I need the pivot that a scrubber's squeegee arm swings on, 18° each way, under the robot's floor; 1,500 a year.

Heights are above the ground, all on one vertical axis. The post hangs from a steel cross beam, 5 mm thick with its underside at 112 mm and a 12.3 mm hole; above the beam there is room for an M12 lock nut, 14.4 mm high. The arm's yoke turns on the post in two polymer bushes of 20 mm bore. Their 30 mm flanges end at 70.5 mm below and 111.5 mm above. The yoke must stay free when the nut is tight.

If the squeegee snags in its middle, up to 533 N pulls rearward at a height of 90 mm. A snag at one tip, which should pull it off its arm, will be tested. The post is fitted from below and must be held there while the nut is turned. Keep everything above 55 mm. Dirty water and detergent.

The post is a shoulder bolt: the nut clamps its shoulder to the beam and leaves the yoke loose. Head, bearing shank and stud are coaxial, so it is turned from 303 bar, which needs no coating under the bushes.

The shank is 19.95 mm for the 20 mm bushes. Between shoulder (112 mm) and head (70.3 mm) it is 41.7 mm long; the bushes take 41 mm, which leaves 0.7 mm of play.

The head is 30 mm across, as wide as the bush flange that it carries. It is only 5 mm thick and ends at 65.3 mm. Two 4 mm holes in its underside take a pin spanner, so no hexagon is needed to hold it.

The M12 stud rises 21 mm, through the beam and the whole lock nut. A snag gives 533 N × 22 mm = 11.7 N m at the shoulder. Even the thread's core alone, 94 mm³, would see only 125 MPa.

CAD program (build123d, mm):

```python
"""Swing post."""

import math
from build123d import *

SIDES = (-1, 1)  # left, right
SUB = Mode.SUBTRACT
Z = Vector(0, 0, 1)


def sin(a):
    return math.sin(math.radians(a))


def tan(a):
    return math.tan(math.radians(a))


def facing(point, way, across=None):
    """A place at point whose z runs along way."""
    return Plane(origin=Vector(point), z_dir=Vector(way), x_dir=across and Vector(across)).location


def outline(*corners):
    """A flat face through corners (u, v) or (u, v, radius)."""
    pts, ends = [Vector(c[0], c[1]) for c in corners], []
    for k, c in enumerate(corners):
        a, b = (pts[k - 1] - pts[k]).normalized(), (pts[(k + 1) % len(pts)] - pts[k]).normalized()
        r, half = c[2] if len(c) > 2 else 0, a.get_angle(b) / 2
        ends.append((pts[k] + a * (r / tan(half)), pts[k] + (a + b).normalized() * (r / sin(half) - r), pts[k] + b * (r / tan(half))) if r else (pts[k],))
    edges = []
    for this, following in zip(ends, ends[1:] + ends[:1]):
        edges += [Edge.make_three_point_arc(*this)] if len(this) > 1 else []
        edges += [Edge.make_line(this[-1], following[0])] if (this[-1] - following[0]).length > 1e-6 else []
    return Face(Wire(edges))


def turned(*corners):
    """A body of revolution about z through corners (diameter, z) or (diameter, z, radius)."""
    return Solid.revolve(Plane.XZ * outline(*[(c[0] / 2, *c[1:]) for c in corners]), 360, Axis.Z)


def on(points, way=Z):
    return [facing(p, way) for p in points]


BEAM_Z = 112
YOKE_Z = (72, 110)
POST_PROFILE = [(30, YOKE_Z[0] - 6.7), (30, YOKE_Z[0] - 1.7), (19.95, YOKE_Z[0] - 1.7), (19.95, BEAM_Z - 0.5), (19, BEAM_Z), (12, BEAM_Z), (12, BEAM_Z + 20), (10, BEAM_Z + 21)]
SPANNER_HOLES = on([(s * 10, 0, POST_PROFILE[0][1]) for s in SIDES], -Z)

with BuildPart() as post:
    add(turned((0, POST_PROFILE[0][1]), *POST_PROFILE, (0, POST_PROFILE[-1][1])))
    add([p * turned((0, 1), (4, 1), (4, -2.6), (0, -3.8)) for p in SPANNER_HOLES], mode=SUB)  # for a pin spanner

result = post.part
```
